Behind each welding carriage we need a shelf for the cross drive, the wire reel and the cable chain. Two carriages, one shelf design. Datum: x from the carriage's middle, y backward from the bridge's guide seats.

- The carriage plate stands at y -58 to -40 and is 400 mm wide. The shelf lies on its shoulders, on M8 screws at x ±100 and ±170, y -49. A neck 110 mm wide rises between them.
- Gearmotor: axis at (55, 150), 50 mm pilot, four M6 on a 75 mm circle, pinion below. The pinion has 4 mm above the bridge.
- Reel stand: a 100 x 10 mm foot, x 90 to 100, about y 390, welded on; 19 kg with the reel. The reel, 300 mm across, hangs beside the shelf at x 120 to 220 and reaches 48 mm below its underside.
- Chain end, below: two M6 at y 575 and 645, at x -120 on one carriage and 76 on the other; about 10 kg with its leads.
- The leads, a bundle 80 mm wide, rise through the shelf near (-22, 410).

Twelve a year.

Everything lies at one level, so one flat S235 plate carries it all, and the reel stand can be welded straight on. It is laser-cut from 10 mm.

The plate is 380 mm wide at the carriage, where it bends most, and has a notch that passes the neck with 1 mm to spare on each side. Behind the drive it narrows to 256 mm, just enough for reel stand and chain, passes the reel with 14 mm to spare, and runs back to y 680.

The root carries about 190 N m. Where the notch leaves 268 mm, that is 190,000 / (268 x 10² / 6) = 43 MPa. At the window for the leads, 130 x 220 mm, two strips of 126 mm in all remain, with about 27 MPa on average. The strip on the reel's side takes more than its half; even if it took the whole load, it would see 54 MPa, against a yield strength of 235. The long tail will dip by a few millimetres, which the chain tolerates. At the pinion the dip is below 1 mm, against 4 mm of clearance.

The motor and chain holes are tapped in the plate. Both chain positions are in every shelf, so one piece fits either carriage.

The model, in FreeCAD:

```python
"""Carriage shelf. y from the rail seats of the bridge."""

import math
import FreeCAD as App
import Part
from FreeCAD import Vector

PINION_TEETH = 20
CHAIN_SCREW = {"Wide": 35, "Narrow": 15}
LIFT_BOX = dict(centres=40, half=50, face=39, flange=88, pilot=60, pcd=75, screw=6, shaft=25, motor=124, end=320)
SLIDE_PINION = dict(m=2, face=18, hub=30, hub_l=13, bore=14, key=(5, 5, 25), screw=5)
GUIDE_STACK = 40
SLIDE_RACK_W = 20
SLIDE_R = SLIDE_PINION["m"] * PINION_TEETH / 2
SLIDE_MESH = SLIDE_RACK_W - SLIDE_PINION["m"] + SLIDE_R
CROSS_RACK_Y = 112
CARRIAGE_W = 400
CARRIAGE_T = 18
NECK_W = 110
SHELF_T = 10
SHELF_SCREW_X = (-170, -100, 100, 170)
SHELF_TAIL, SHELF_BACK, SHELF_WINDOW = (-150, 115), 680, (130, 220, 410)
LOOP_Y = 610
LOOP_TOW_X = {"A": -120, "B": 76}
LEADS_X = -22
CROSS_MOTOR, CROSS_PILOT = (55, CROSS_RACK_Y + SLIDE_MESH), 50
REEL_X = 100
CLEAR = {5: 5.5, 6: 6.6, 8: 9, 10: 11, 12: 13.5, 16: 17.5}


def polar(r, angle):
    return r * math.cos(math.radians(angle)), r * math.sin(math.radians(angle))


def bolt_circle(d):
    return [polar(d / 2, 45 + 90 * k) for k in range(4)]


def holes(d, points):
    """Holes along z, right through."""
    return [Part.makeCylinder(d / 2, SHELF_T + 2, Vector(x, y, -1)) for x, y in points]


def window(w, h, point, depth):
    """An opening with round corners, from z = 0 up."""
    box = Part.makeBox(w, h, depth, Vector(point[0] - w / 2, point[1] - h / 2, 0))
    return box.makeFillet(15, [e for e in box.Edges if e.BoundBox.ZLength > depth / 2])


def chain_screws(size, x=0, y=0):
    return [(x + s * CHAIN_SCREW[size], y) for s in (-1, 1)]


half, neck, front = CARRIAGE_W / 2 - 10, NECK_W / 2 + 1, -GUIDE_STACK - CARRIAGE_T
(left, right), notch = SHELF_TAIL, 1 - GUIDE_STACK
points = [(-half, front), (-neck, front), (-neck, notch), (neck, notch), (neck, front), (half, front), (half, 0), (right, 200),
          (REEL_X + 6, 230), (REEL_X + 6, SHELF_BACK), (left, SHELF_BACK), (left, 200), (-half, 0)]
outline = Part.makePolygon([Vector(x, y, 0) for x, y in points + points[:1]])
part = Part.Face(outline).extrude(Vector(0, 0, SHELF_T))

cuts = [window(*SHELF_WINDOW[:2], (LEADS_X, SHELF_WINDOW[2]), SHELF_T)]
cuts += holes(6, [(x, y) for end in LOOP_TOW_X.values() for y, x in chain_screws("Wide", LOOP_Y, end)])
cuts += holes(CLEAR[8], [(x, front + CARRIAGE_T / 2) for x in SHELF_SCREW_X])
cuts += holes(CROSS_PILOT + 0.5, [CROSS_MOTOR])
cuts += holes(6, [(CROSS_MOTOR[0] + x, CROSS_MOTOR[1] + y) for x, y in bolt_circle(LIFT_BOX["pcd"])])

result = part.cut(cuts)
Part.show(result)
```
